A stirrer's outer magnets spin inside this housing, which also carries the motor stack above them. Its datum is the top of a fixed steel body, 30.96 mm in diameter, on which it stands; a collar lies 14 mm below that top. From 14 mm above, a magnet bell 30 mm across turns at 1,500 rpm round a fixed hood 21 mm across. A lantern with a 30.96 mm spigot, 7 mm long, comes down from above, its shoulder at 55 mm. An M5x0.5 speed pickup must point at the axis 4 mm above the datum, with its tip 11.5 mm from the axis. Up to 0.9 N m of reaction torque passes through, the stack must lift off for service, and 120 are needed a year.

The stack has to lift off by hand and return to the same axis, so a tube bored to one size from both ends locates everything. A 31 mm bore fits the body below and the lantern above, and clears the spinning bell by 0.5 mm all round.

It is turned from 6061-T6 tube to 37 mm outside and black anodised. The 3 mm wall gives the pickup's fine thread six turns.

Inside, a lip 1 mm thick and 26 mm in bore rests on the body's top and sets the height, while the hood passes through it. The lip parts the bore in two, so the second end is bored with the first running true within 0.05 mm. The sleeve reaches 13.5 mm down over the body, which keeps it upright and stops 0.5 mm above the collar. The overall length is 68.5 mm.

One M3 set screw holds it to the body and another holds the lantern. At the 15.5 mm radius, 0.9 N m is only 58 N. The two threads are on opposite sides, and the pickup's thread is directly above the lower one.

The part in OpenSCAD (millimetres):

```openscad
// Drive sleeve. Its lip rests on the drive body, and its top carries the lantern.
//
// Origin on the sleeve's lower end, 13.5 mm below the body's top; named heights such as BODY_TOP count from the bench under the reactor.

$fn = 96;
eps = 0.01;

BACK = 1;
FRONT = -1;
LEAD_IN = 0.5;
BODY_TOP = 674;
PICKUP_Z = 678;
PICKUP_THREAD = [5, 0.5];
SLEEVE_Z = 660.5;
SLEEVE_TOP = 729;
SLEEVE_D = 37;
SLEEVE_BORE = 31;
SLEEVE_LIP = [26, 1];
SLEEVE_SCREWS = [[667, BACK], [725.5, FRONT]];

top = SLEEVE_TOP - SLEEVE_Z;
lip = BODY_TOP - SLEEVE_Z;
r = SLEEVE_D / 2;
bore_r = SLEEVE_BORE / 2;
lip_r = SLEEVE_LIP[0] / 2;

// A radial hole through the wall on the BACK or FRONT side.
module drill(d, way, z) {
    translate([0, 0, z])
        rotate([-90 * way, 0, 0])
            cylinder(d = d, h = r + eps);
}

// The wall with its lip; square end corners get a chamfer.
module body() {
    rotate_extrude()
        polygon([
            [r - LEAD_IN, 0],
            [r, LEAD_IN],
            [r, top - LEAD_IN],
            [r - LEAD_IN, top],
            [bore_r + LEAD_IN, top],
            [bore_r, top - LEAD_IN],
            [bore_r, lip + SLEEVE_LIP[1]],
            [lip_r, lip + SLEEVE_LIP[1]],
            [lip_r, lip],
            [bore_r, lip],
            [bore_r, LEAD_IN],
            [bore_r + LEAD_IN, 0]
        ]);
}

difference() {
    body();
    for (screw = SLEEVE_SCREWS)
        drill(3, screw[1], screw[0] - SLEEVE_Z);
    drill(PICKUP_THREAD[0], BACK, PICKUP_Z - SLEEVE_Z);
}
```
